You are designing the tube that joins the gearbox to the left rear wheel's bearing. It holds the wheel up; the drive shaft, 40 mm thick, turns inside it.

Distances run outward from the gearbox flange's outer face. That flange has a 5 mm long spigot to centre the tube's inner end. A saddle plate, which ties the tube to the vehicle's cradle, sits from 287 to 297 mm. The brake plate, 10 mm thick, begins at 437 mm and carries the wheel bearing; the wheel's centre plane is at 487 mm. A thrust ring, 49 mm across, turns with the shaft from 435 to 447 mm. Spigot and both plates will be machined to fit your tube. A laden wheel in a pothole pushes up with 7.5 kN. Stones and water reach it. Five a year.

The tube bends most at the saddle's outer face: 7.5 kN x 190 mm = 1.4 kN m. A stock tube of 60 x 4 mm takes that at about 155 MPa. In S355 this leaves more than a factor of two, which I want beside a weld.

Its 52 mm bore leaves 6 mm all round the 40 mm shaft, but only 1.5 mm round the thrust ring, which turns in the tube's last 7 mm. That is still enough for some weld distortion, as long as the weld at that end doesn't stand in beyond the bore. The length is 442 mm: from the flange's face to halfway into the brake plate, so that there is a step inside the plate's bore for a weld.

Both ends are sawn square and nothing is turned. Bearing and gearbox must still line up, but that is the job of the plates on either end, held on a mandrel during welding; the tube itself may keep its rolled surface. It is painted after welding, against water and stones.

The part in build123d (millimetres):

```python
"""Left axle tube. x runs outward from the brake plate's inner face, 437 mm from the gearbox flange's outer face."""

from math import acos, sin, tan
from build123d import *

REAR_X = 520
CARRIER_FACE = -40
GEARBOX_X = 60
CASE_FACE = 83
SPIGOT = 5
HOME = Location()


def spot(axis, u, v, w):
    """The point at w along the axis, and at u, v on the two other axes in the order x, y, z."""
    return Vector({"x": (w, u, v), "y": (u, w, v), "z": (u, v, w)}[axis])


def rounded(points, radii, closed=True):
    """Straight lines through the points, with an arc of the given radius in each corner."""
    stops = []
    for k, (p, r) in enumerate(zip(points, radii)):
        if not r or not closed and k in (0, len(points) - 1):
            stops.append((p, None, p))
            continue
        a, b = (points[k - 1] - p).normalized(), (points[(k + 1) % len(points)] - p).normalized()
        half = acos(a.dot(b)) / 2
        stops.append((p + a * (r / tan(half)), p + (a + b).normalized() * (r / sin(half) - r), p + b * (r / tan(half))))
    edges = []
    for k, (start, middle, end) in enumerate(stops):
        if middle is not None:
            edges.append(Edge.make_three_point_arc(start, middle, end))
        following = stops[(k + 1) % len(stops)][0]
        if (closed or k < len(stops) - 1) and (following - end).length > 1e-6:
            edges.append(Edge.make_line(end, following))
    return Wire(edges)


def revolved(axis, profile, mode=Mode.ADD, at=HOME):
    """The profile, (along, radius) or (along, radius, corner radius), turned about the axis."""
    face = Face(rounded([spot(axis, p[1], 0, p[0]) for p in profile], [p[2] if len(p) > 2 else 0 for p in profile]))
    revolve(at * face, Axis((0, 0, 0), spot(axis, 0, 0, 1)).located(at), mode=mode)


def turned(axis, start, outside, inside=(), edge=0.5, at=HOME):
    """A stepped round: each step is (diameter, where it ends). Outer corners get a lead-in chamfer, unless edge is 0 as here."""
    def steps(rows):
        return [Vector(w, d / 2) for (d, end), begin in zip(rows, [start, *(row[1] for row in rows)]) for w in (begin, end)]
    points, profile = steps(outside) + steps(inside or [(0, outside[-1][1])])[::-1], []
    for k, p in enumerate(points):
        a, b = points[k - 1] - p, points[(k + 1) % len(points)] - p
        broken = edge and p.Y and a.cross(b).Z > 0 and min(a.length, b.length) > 2 * edge
        profile += [p + a.normalized() * edge, p + b.normalized() * edge] if broken else [p]
    revolved(axis, [(p.X, p.Y) for p in profile], at=at)


side = -1

length = REAR_X + CARRIER_FACE - 10 - side * GEARBOX_X - CASE_FACE - 10
with BuildPart() as part:
    turned("x", -length, [(60, SPIGOT)], [(52, SPIGOT)], edge=0)

result = part.part
```
